The single front wheel of a pool cleaner doesn't steer: about once a minute a water jet swings the nose sideways, and the tyre must scrub round without marking vinyl or plaster. Its ASA hub has a rim 18 mm wide, 50.1 mm in radius at the middle, 48.5 at the edges and 46.7 inside, with flat covers of 45 mm radius on both faces; the axle is 56 mm above the floor, in a slot 32 mm wide that is closed 59 mm behind the axle. Set down full of water on its nose, the cleaner can put 150 N on this wheel, and 20,000 wheels a year are planned.

A flat tread would resist being dragged sideways, so this one is crowned: 56 mm in radius at the middle and 49 mm at the shoulders. Only a narrow band touches a flat floor. Two rows of 36 notches, 3.2 mm wide and 1.6 mm deep, leave a plain band 3.6 mm wide in the middle. On a hard, flat floor the wheel rolls on that band, and the notches begin 0.13 mm clear of the floor. They give edges to grip with only where the floor yields or curves up beside the tyre, or where a heavy load flattens the tread.

TPU is tough and leaves no metal or hard plastic on the liner. It is injection moulded straight onto the hub, which saves fitting and gluing. The tyre is 23 mm wide, so it laps the 18 mm rim by 2.5 mm on each side, and these lips reach inward to 47.1 mm radius. They hold it sideways and still clear the covers by 2.1 mm. The price is that a worn tyre is replaced together with its hub.

The part in CadQuery (millimetres):

```python
"""Front tyre. The axle runs along z, and z = 0 is the middle of the tyre's width."""

import cadquery as cq

THIN = 2.4  # inner parts
FRONT_R = 56
FRONT_W = 23
FRONT_RIM_R = 48.5
FRONT_RIM_CROWN = 1.6
FRONT_HUB_W = 18
FRONT_SHOULDER_R = 49
NOTCHES = 36
NOTCH_W = 3.2
NOTCH_DEPTH = 1.6
NOTCH_FROM = 1.8


def make_front_rim():
    """The outside of the front hub, which the tyre grips."""
    half, inner_r = FRONT_HUB_W / 2, FRONT_RIM_R - THIN
    return (
        cq.Workplane("XZ")
        .polyline([
            (inner_r, -half),
            (FRONT_RIM_R, -half),
            (FRONT_RIM_R + FRONT_RIM_CROWN, -1),
            (FRONT_RIM_R + FRONT_RIM_CROWN, 1),
            (FRONT_RIM_R, half),
            (inner_r, half),
        ])
        .close()
        .revolve(360, (0, 0), (0, 1))
    )


def crown(under=0.0):
    """The front tyre's body, so far under its tread."""
    half, foot_r = FRONT_W / 2 - under / 2, FRONT_RIM_R - THIN + 1
    return (
        cq.Workplane("XZ")
        .moveTo(FRONT_SHOULDER_R - under, -half)
        .threePointArc((FRONT_R - under, 0), (FRONT_SHOULDER_R - under, half))
        .lineTo(foot_r, half)
        .lineTo(foot_r, -half)
        .close()
        .revolve(360, (0, 0), (0, 1))
    )


notch = (
    cq.Workplane("YZ")
    .workplane(offset=FRONT_SHOULDER_R - 0.5)
    .pushPoints([(0, NOTCH_FROM + FRONT_W / 2), (0, -NOTCH_FROM - FRONT_W / 2)])
    .slot2D(FRONT_W, NOTCH_W, 90)
    .extrude(FRONT_R - FRONT_SHOULDER_R + 1)
    .cut(crown(NOTCH_DEPTH))
)
notches = (
    cq.Workplane("XY")
    .polarArray(0, 180 / NOTCHES, 360, NOTCHES)
    .eachpoint(lambda loc: notch.val().moved(loc))
)
tyre = crown().cut(notches).cut(make_front_rim())

result = tyre
```
